Design the shaft of a 90 W motor that drives a gearhead at one end and carries a brake hub at the other. Positions run from the joint face, positive into the motor.

- Helical wheel: 45 teeth, module 0.7, profile shift −0.4, 25° left-hand, at −12.5 to −18.5 and 20.85 mm off the axis; the ratio is 5:1.
- Lip seal for 12 mm: 0 to 5.
- Bearings: 15 mm bore at 8 to 19, 12 mm bore at 105 to 115.
- Rotor core, 15 mm bore: 34 to 96.
- Brake hub, 10 mm bore with a 3 mm key: 138 to 158.5, which must stay put endways; its M4 set screw presses at 154, a quarter turn from the key.

The front bearing and seal pass over the gear end. The gearhead takes up to 0.25 N m from this shaft, the brake gives 1.0 N m, and speed reaches 1,500 r/min. Yearly need: 6,000.

A 5:1 ratio to 45 teeth means a pinion of nine. It is only 8.9 mm over its tips, too small to bore for a shaft, so I cut it on the shaft itself. The piece is turned from 16MnCr5, hobbed, case-hardened at the gear end and ground on its seats.

A 5.7 mm neck behind the teeth lies just under their 5.76 mm root, so the hob runs out without touching the seal seat. It is the weakest section: 78 N of tooth force × 14 mm gives about 60 MPa in bending.

Diameters step up from the gear end, 8.9, 12 and 15 mm, so seal and bearing slide over. A 19 mm collar from 19 to 34 mm stops the front bearing on one side and the core on the other. The core seat is 15.03 mm for a press fit. At the tail, a shoulder at 138 mm and a circlip groove hold the hub, and a flat 0.5 mm deep meets its set screw.

The part in CadQuery (millimetres):

```python
"""Rotor shaft."""

import math
import cadquery as cq

LEAD_IN = 0.5
BEARING_GRIP = 0.008
WHEEL_GRIP = 0.03
B6201 = (12, 32, 10)
B6202 = (15, 35, 11)
ROTOR_SEAL = (12, 22, 5)
WAVE_WASHER = (26, 31.5, 1)
KEYS = {2: (6, 1.2, 1), 3: (6, 1.8, 1.4), 5: (10, 3, 2.3), 6: (14, 3.5, 2.8)}  # DIN 6885 width: length, depth in shaft, in hub
HUB_KEY, HUB_KEY_L = 3, 10
CIRCLIP_GROOVE = (9.6, 1.1)
FRONT_BEARING = 8
REAR_BEARING = 105
SHEET, SHEETS, STACK_AT = 0.5, 124, 34
STACK_L = SHEET * SHEETS
STACK_END = STACK_AT + STACK_L
CORE_D, COLLAR_D, HUB_SHOULDER_D, TAIL_D, SHAFT_END = 15, 19, 11.8, 10, 161
TAIL_FLAT, TAIL_FLAT_L = 0.5, 6
HUB_AT = 138
HUB_END = 158.5
HUB_PLAY = 0.1
HUB_KEY_AT = 144.5
SET_SCREW_AT = 154
PRESSURE_ANGLE, BACKLASH = 20, 0.04
PINION_1 = (0.7, 9, 0.4, 25)
FACE_1 = (12.5, 18.5)
ROTOR_TEETH, NECK_END, NECK_D, NECK_R = (-19, -9), -1.5, 5.7, 1  # the hob runs out in the neck


def polar(radius, angle):
    return radius * math.cos(math.radians(angle)), radius * math.sin(math.radians(angle))


def lean(length, angle):
    return length * math.tan(math.radians(angle))


def pitch_d(gear):
    module, teeth, _, helix = gear
    return module * teeth / math.cos(math.radians(helix))


def tip_d(gear):
    return pitch_d(gear) + 2 * gear[0] * (1 + gear[2])


def root_d(gear):
    return tip_d(gear) - 4.5 * gear[0]


def twist(gear, length):
    """Degrees by which a helical tooth turns over that length."""
    return math.degrees(lean(length, gear[3]) / (pitch_d(gear) / 2))


def chamfered(outline):
    """A turned outline as (radius, place) points, with its chamfers cut."""
    corners = [cq.Vector(corner[0] / 2, corner[1]) for corner in outline]
    points = []
    for k, corner in enumerate(corners):
        if len(outline[k]) == 3:
            points += [corner + (corners[n % len(corners)] - corner).normalized() * outline[k][2] for n in (k - 1, k + 1)]
        else:
            points.append(corner)
    return [(point.x, point.y) for point in points]


def turned(outline):
    """The solid between an outline and its axis."""
    points = chamfered([(0, outline[0][1]), *outline, (0, outline[-1][1])])
    return cq.Workplane("XZ").polyline(points).close().revolve(360, (0, 0), (0, 1))


def keyseat(width, diameter, middle, length=None):
    """The closed keyseat of a shaft, on its +y side."""
    floor = cq.Plane(origin=(0, diameter / 2 - KEYS[width][1], middle), xDir=(0, 0, 1), normal=(0, 1, 0))
    return cq.Workplane(floor).slot2D(length or KEYS[width][0], width).extrude(width)


def tooth_gaps(gear, start, end, level):
    """What the hob takes between start and end. At that level a gap lies on the x axis."""
    module, teeth, shift, helix = gear
    normal = math.radians(PRESSURE_ANGLE)
    pressure = math.atan(math.tan(normal) / math.cos(math.radians(helix)))
    base, root, tip = pitch_d(gear) / 2 * math.cos(pressure), root_d(gear) / 2, tip_d(gear) / 2 + 0.1
    half = (math.pi / 2 - 2 * shift * math.tan(normal)) / teeth + BACKLASH / pitch_d(gear)

    def flank(radius, side):
        roll = math.acos(min(base / radius, 1))
        return polar(radius, side * math.degrees(half + math.tan(roll) - roll - math.tan(pressure) + pressure))

    foot = root + 0.25 * module
    radii = [foot + (tip - foot) * k / 4 for k in range(5)]
    gap = (
        cq.Workplane("XY")
        .transformed(offset=(0, 0, start), rotate=(0, 0, twist(gear, start - level)))
        .spline([flank(radius, 1) for radius in reversed(radii)])
        .threePointArc((root, 0), flank(foot, -1))
        .spline([flank(radius, -1) for radius in radii])
        .lineTo(tip + module / 2, 0)
        .close()
        .twistExtrude(end - start, twist(gear, end - start), combine=False)
        .val()
    )
    return cq.Workplane("XY").polarArray(0, 0, 360, teeth).eachpoint(lambda place: gap.moved(place))


REAR_FLOOR = REAR_BEARING + B6201[2] + WAVE_WASHER[2]
SHIELD_HUB_END = FRONT_BEARING + B6202[2]


def journal(bearing):
    return bearing[0] + BEARING_GRIP


ROTOR_SHAFT = [
    (tip_d(PINION_1), ROTOR_TEETH[0], LEAD_IN), (tip_d(PINION_1), NECK_END), (ROTOR_SEAL[0], NECK_END, 1), (ROTOR_SEAL[0], FRONT_BEARING - 1),
    (journal(B6202), FRONT_BEARING - 1, LEAD_IN), (journal(B6202), SHIELD_HUB_END), (COLLAR_D, SHIELD_HUB_END, 0.3), (COLLAR_D, STACK_AT, 0.3),
    (CORE_D + WHEEL_GRIP, STACK_AT), (CORE_D + WHEEL_GRIP, STACK_END + 1), (CORE_D - 0.4, STACK_END + 2), (CORE_D - 0.4, REAR_BEARING),
    (journal(B6201), REAR_BEARING), (journal(B6201), REAR_FLOOR - 0.8), (HUB_SHOULDER_D, REAR_FLOOR), (HUB_SHOULDER_D, HUB_AT),
    (TAIL_D - 0.02, HUB_AT), (TAIL_D - 0.02, SHAFT_END, LEAD_IN)]
CIRCLIP_AT = HUB_END + HUB_PLAY

neck = (
    cq.Workplane("XY", origin=(0, 0, ROTOR_TEETH[1]))
    .circle(COLLAR_D)
    .circle(NECK_D / 2)
    .extrude(NECK_END - ROTOR_TEETH[1])
    .edges(cq.selectors.RadiusNthSelector(0))
    .fillet(NECK_R)
)
tail_flat = cq.Workplane("XY", origin=(TAIL_D / 2 - TAIL_FLAT, 0, SET_SCREW_AT)).box(
    TAIL_D, TAIL_D, TAIL_FLAT_L, centered=(False, True, True)
)
tail_groove = (
    cq.Workplane("XY", origin=(0, 0, CIRCLIP_AT))
    .circle(TAIL_D)
    .circle(CIRCLIP_GROOVE[0] / 2)
    .extrude(CIRCLIP_GROOVE[1])
)

result = (
    turned(ROTOR_SHAFT)
    .cut(neck)
    .cut(tooth_gaps(PINION_1, *ROTOR_TEETH, -sum(FACE_1) / 2))
    .cut(keyseat(HUB_KEY, TAIL_D, HUB_KEY_AT, HUB_KEY_L))
    .cut(tail_flat)
    .cut(tail_groove)
)
```
